- Holds two overlapping tongues of a toy car's side rail together. A child pushes it in from between the rails and pulls it out again, without tools.
- Datum: the rail's inner face, on the hole's axis.
- The tongues are 2.25 mm thick each, so the outer face is at 4.5 mm. The hole is 3.2 mm, with 0.3 mm x 45° lead-ins at both faces.
- Keys in the tongues take folding and shear. The pin must only keep the lap shut, against less than 1 N.
- A hexagonal shaft, 4.8 mm over its corners, turns 5 mm below the hole's axis on the inner side. A collar on that shaft starts 8 mm inward. The body's floor lies 2.9 mm above the hole's axis.
- Dry use, indoors and out.
- 800,000 a year.

The pin has to clamp 4.5 mm of plastic and still let go, so I use a stop on one side and spring barbs on the other. It is moulded in ABS and parted along its axis, which forms the slit and barbs without a slide.

A 4.4 mm collar bears on the inner face. Beyond it the shank is 3.29 mm, slightly over the hole. A 1 mm slit makes two prongs, whose barbs measure 3.8 mm across and rest in the outer 45° lead-in. That slope draws the lap shut, and a firm pull cams the barbs out again. To pass the hole each prong bends 0.3 mm; its section is a D, whose round outside lies 0.67 mm from the neutral axis, so over 4.6 mm of length that is 3 × 0.67 × 0.3/4.6² = 2.8 % strain. ABS yields at 2–3 %, so after many rebuilds the prongs may stand a little closer together. If each loses 0.1 mm, the other 0.2 mm still holds: at 17 N/mm a prong, the 45° slope resists 2 × 17 × 0.2 = 7 N before friction, against the 1 N needed.

The 4.2 mm head reaches 6.3 mm inward, clears the shaft's corners by 0.5 mm, and has two flats for the fingers.

The model, in build123d:

```python
"""Lap pin. Its collar bears on the rail's inner face, and its barbs, in the outer lead-in, draw the lap shut; a firm pull lets them go.
The origin is on the axis under the head, 3.1 mm inward of the rail's inner face; +y points outward."""

from build123d import *

HOLE = 3.2
TIGHT = 0.06  # interference of the kit's solid pins; here it only helps to set how far the slit's cut reaches
SPRUNG = 0.09  # interference of the slit shank in the hole, on the diameter
PIN = HOLE + TIGHT
LEAD = 0.3  # lead-in chamfers
RAIL_T = 4.5
SHANK_L = 7.6
BARB = 0.3
BARB_L = 0.8
PRONG_L = 5.4
PRONG_GAP = 1
HEAD_D = 4.2
PIN_HEAD = 3.2
SUBTRACT = Mode.SUBTRACT


def mirrored(point):
    return [(-point[0], point[1]), point]


def shape(*points):
    with BuildSketch() as sketch:
        Polygon(*points, align=None)
    return sketch.sketch


def patch(x0, x1, y0, y1, radius=0):
    with BuildSketch() as sketch:
        with Locations(((x0 + x1) / 2, (y0 + y1) / 2)):
            RectangleRounded(abs(x1 - x0), abs(y1 - y0), radius) if radius else Rectangle(abs(x1 - x0), abs(y1 - y0))
    return sketch.sketch


def lying_pin(*points):
    """A pin along y, from (radius, y) points."""
    with BuildPart() as pin:
        revolve(shape(*points), Axis.Y)
    return pin.part


def pin_head():
    """A rounded head with two flats for the fingers; its underside is at the origin, and it stands along -y."""
    r = HEAD_D / 2
    with BuildPart() as head:
        add(lying_pin((0, -PIN_HEAD), (r, -PIN_HEAD), (r, 0), (0, 0)))
        fillet(head.edges().filter_by(GeomType.CIRCLE).sort_by(Axis.Y)[0], 0.9)
        add(finger_flats(r - 0.25, 1.1 - PIN_HEAD, -0.5), mode=SUBTRACT)
    return head.part


def finger_flats(z, y0, y1):
    """The room over a flat on each side of a pin."""
    with BuildPart() as room:
        extrude(Plane.YZ * shape((y0, z), (y1, z), (y1 + 0.5, z + 0.5), (y0 - 0.5, z + 0.5)), HEAD_D, both=True)
        mirror(about=Plane.XY)
    return room.part


def prong_slot(tip, length, gap=PRONG_GAP):
    return patch(-gap / 2, gap / 2, tip - length, tip + 1, gap / 2 - 0.05)


r, waist, tip, collar = (HOLE + SPRUNG) / 2, HOLE / 2 - BARB, SHANK_L + BARB_L, SHANK_L - RAIL_T
with BuildPart() as pin:
    add(pin_head())
    add(lying_pin((0, 0), (HEAD_D / 2, 0), (r + 0.1, 0.9), (r + 0.1, collar - 1.1), (HEAD_D / 2 + 0.1, collar - 0.7), (HEAD_D / 2 + 0.1, collar),
                  (r, collar), (r, SHANK_L - LEAD), (r - LEAD, SHANK_L), (0, SHANK_L)))
    with Locations(*mirrored((2 * BARB, 0))):
        add(lying_pin((0, SHANK_L - 2 * BARB), (waist - 2 * BARB, SHANK_L - 2 * BARB), (waist, SHANK_L), (waist, SHANK_L + 0.15), (waist - 0.45, tip), (0, tip)))
    extrude(prong_slot(tip, PRONG_L), PIN, both=True, mode=SUBTRACT)

result = pin.part
```
